- Job: the outermost strip of a router table, on which stock is clamped.
- The table has six strips at a pitch of 100 mm and is 900 long. All have clamping slots 50 mm apart, also across the seams.
- Datum: this strip's front end and its centre line.
- Clamps: size 8 T-slot nuts (DIN 508), 13 mm long and wide, each pulled up with 2 kN.
- Below: a flat-topped base beam, under the strip from its outer edge to 30 mm past the centre line. M6 screws stand 13 mm out of it, 10 mm from the centre line toward the table's middle, at 135, 345, 555 and 765.
- Nothing may stand above the table's face.
- Wood dust, and now and then a cutter that goes too deep.
- Yearly need: 40.

The strip has a constant section with undercut slots, so it is an extrusion in 6063-T6, sawn and milled to 900 mm. It is 99.5 wide on a pitch of 100, and the seam takes up the extrusion's tolerance.

Two slots at ±25 mm keep the 50 mm spacing across the seams. Each has an 8.5 mm mouth, 4 mm lips and 7 mm of height below them for the nut. With 1 kN on each lip, 3.6 mm from its root, the stress is 1,000 × 3.6/(13 × 4²/6) = 104 MPa, which 6063-T6 carries.

The strip is 22 thick, which leaves 11 mm under the slots. That is too little for the screws, so they enter the 32 mm rib between the slots, in blind M6 threads 15 deep. The top stays free of screw heads.

The part in CadQuery (millimetres):

```python
"""Outer plank. It stands on its front end, at z = 0. Its centre line is at x = 0, and +x points to the table's middle.
The underside lies on y = 0, and the table's face looks along +y."""

import cadquery as cq

PITCH = {3: 0.5, 4: 0.7, 5: 0.8, 6: 1, 8: 1.25, 10: 1.5, 12: 1.75}
DIE_R = 0.5
PLANK_T = 22
PLANK_L = 900
PLANK_FRONT = 10
PLANK_W = 99.5  # the seams between the planks take up the extrusion's tolerance
TEE_PITCH, TEE_MOUTH, TEE_LIP, TEE_W, TEE_DEPTH = 50, 8.5, 4, 18, 11  # 7 under the lips, as DIN 650 asks for the size 8 nuts of DIN 508
PLANK_BOLT_OFF = 10  # toward the table's middle
PLANK_BOLT, PLANK_THREAD = 6, 15
OUTER_BOLTS, OUTER_BOLT_PITCH = 4, 210  # the screws from below, and their pitch
OUTER_BOLT_YS = [PLANK_FRONT + PLANK_L / 2 + (k - (OUTER_BOLTS - 1) / 2) * OUTER_BOLT_PITCH for k in range(OUTER_BOLTS)]


def symmetric(right):
    """A whole outline from its right half, listed upward."""
    return right + [(-x, y) for x, y in reversed(right)]


OUTER_PLANK_HOLES = [(PLANK_BOLT_OFF, y - PLANK_FRONT) for y in OUTER_BOLT_YS]
TEE_SLOT = [(TEE_MOUTH / 2, 0), (TEE_MOUTH / 2, TEE_LIP), (TEE_W / 2, TEE_LIP), (TEE_W / 2, TEE_DEPTH)]
PLANK_OUTLINE = symmetric([(PLANK_W / 2, 0), (PLANK_W / 2, PLANK_T)] + [(TEE_PITCH / 2 + s, PLANK_T - d) for s, d in TEE_SLOT + [(-s, d) for s, d in TEE_SLOT[::-1]]])

bar = cq.Workplane("XY").polyline(PLANK_OUTLINE).close().extrude(PLANK_L).edges("|Z").fillet(DIE_R)

# Blind threads, drilled three pitches deeper. Threads are plain, at their major diameter.
pitch = PITCH[PLANK_BOLT]
result = (
    bar.copyWorkplane(cq.Workplane("XZ"))
    .pushPoints(OUTER_PLANK_HOLES)
    .cboreHole(PLANK_BOLT - pitch, PLANK_BOLT, PLANK_THREAD, PLANK_THREAD + 3 * pitch)
)
```
